On each swing arm of a tracked robot a coil spring stands between the arm and a rail on the hull. We need the piece at its lower end.

It is fixed for good on the top edge of the arm, a 12 mm steel plate with a locating tab 6 mm wide and 5 mm high. That edge is 99 mm below the rail, and the spring needs 95 mm at ride height. Springs have a 27 mm bore and wire up to 5.5 mm. Inside the spring a rubber buffer, 22 mm in diameter, hangs 50 mm down from the rail. Your part must meet it once the arm has risen 5 mm, and then pass up to 3,200 N. The arm tilts 20 degrees on the way up. Wet and gritty; 480 a year.

One turned piece can do three jobs: carry the spring, centre it and strike the buffer. S355 bar welds to the arm plate without trouble and is zinc plated with it. A TIG weld runs all round the joint and closes the bore before plating. Without it the 12 mm plate would leave a slit 1 mm wide on each side of the 14 mm bore, and pickling acid that gets in there stays and rusts the steel. A dip in hot water before plating shows any pinhole by its bubbles. The model is the turned piece alone, so its bore is open below.

The seat is welded on before the wheel's axle, whose collar lies only 3 mm below the flange and would keep the torch off the outer slit. The weld reaches 4 mm out under the flange, well past the slit, but only 2.5 mm down the plate, so that the collar still sits flat. The flange then keeps the torch off the top of the collar. We ask the axle's designer to weld the axle all round at the plate's inner face, and to close the seam left under the flange before plating too.

The flange is 4 mm thick, which makes up the difference between 99 and 95 mm. It is 38 mm across, as wide as the largest spring. Above it a 26 mm register, 6 mm high, centres the 27 mm bore.

The nose ends 40 mm above the flange, 5 mm short of the buffer. It tapers from 26 to 16 mm, because it leans with the arm: a full-width post would foul the coils at 20 degrees.

A 14 mm bore from below drops over the arm's tab, whose corners measure 13.4 mm across. The bore stops 20 mm short of the nose's end. Where it ends, the ring of steel is about 220 mm², so 3,200 N is 15 MPa in plain compression. At 20 degrees the load also bends the nose: its lever is 20 mm × sin 20° = 6.8 mm, and 22 Nm on a section modulus of 860 mm³ adds 26 MPa. Some 40 MPa in all is still little for S355.

CAD program (build123d, mm):

```python
"""Spring seat. Welded on the arm before the axle is; the weld runs all round and closes the bore for plating. It centres the spring, and its nose meets the buffer. Origin on top of the flange, where the spring stands; the arm's edge lies at Z = -4"""

from build123d import *

lead = 0.5  # lead-in chamfer
seat_d = 38
seat_t = 4
seat_h = 40
seat_nose = 16
seat_bore = 14
seat_bore_l = 24
spring_bore = 27


def half_section(*points):
    """A sketch to revolve about Z, from (diameter, z) or (diameter, z, chamfer)."""
    with BuildSketch(Plane.XZ) as sketch:
        Polygon(*[(p[0] / 2, p[1]) for p in points], align=None)
        for d, z, size in [p for p in points if len(p) == 3]:
            chamfer(sketch.vertices().sort_by_distance((d / 2, z, 0))[0], size)
    return sketch.sketch


with BuildPart() as part:
    revolve(half_section(
        (seat_bore, -seat_t), (seat_d, -seat_t), (seat_d, 0, lead), (spring_bore - 1, 0), (spring_bore - 1, 6), (seat_nose, seat_h, 2),
        (0, seat_h), (0, seat_bore_l - seat_t), (seat_bore, seat_bore_l - seat_t)), Axis.Z)

result = part.part
```
